Under the hanging retort of an electric pit furnace, the floor needs insulation. Twelve of these pieces form a ring in it; nothing stands on them. Radii are from the furnace's axis and heights from the fibre board on which the ring lies.
- Inside the ring is a round core of radius 250 mm.
- Outside it are the bricks of an air duct, from radius 482 mm.
- All joints are 2 mm of refractory mortar.
- Overhead is the retort's domed bottom. At radius 252 mm it is 179 mm up when cold, and it sinks by 14 mm as it heats. Farther out it is higher. It must never touch.
- The heaters nearby reach 750 °C, while the underside stays much cooler.
- 300 pieces a year.

This piece only has to insulate, stay in place and keep clear of the retort. Light firebrick does that at 750 °C and can be sawn from slabs, so it needs no mould.

A ring in one piece would be 960 mm across, and would be likely to crack with a hot top and a cool underside. Each of the twelve pieces covers 30° and is about 246 mm wide at its outer edge, which one person can lay by hand.

It runs from radius 252 to 480 mm, which leaves 2 mm for mortar at the core and at the duct. Both sides are cut back 1 mm from the 30° lines, so that two neighbours leave a parallel 2 mm joint.

The height is 130 mm. The lowest part of the retort over this ring comes down to 179 − 14 = 165 mm when hot, so 35 mm stays free.

The model, in CadQuery:

```python
"""Hearth brick."""

import math

import cadquery as cq

MORTAR, BRICKS = 2, 12
BRICK_ANGLE = 360 / BRICKS
HEARTH_H = 130
HEARTH_CORE_R = 250
HEARTH_R = 480

inner = HEARTH_CORE_R + MORTAR
outer = HEARTH_R
height = HEARTH_H
angle = BRICK_ANGLE


def corner(radius, side):
    """Corner of the brick at a radius, half a mortar joint inside the sector's edge."""
    azimuth = side * (math.radians(angle / 2) - math.asin(MORTAR / 2 / radius))
    return radius * math.cos(azimuth), radius * math.sin(azimuth)


result = (
    cq.Workplane("XY")
    .moveTo(*corner(inner, -1))
    .lineTo(*corner(outer, -1))
    .threePointArc((outer, 0), corner(outer, 1))
    .lineTo(*corner(inner, 1))
    .threePointArc((inner, 0), corner(inner, -1))
    .close()
    .extrude(height)
)
```
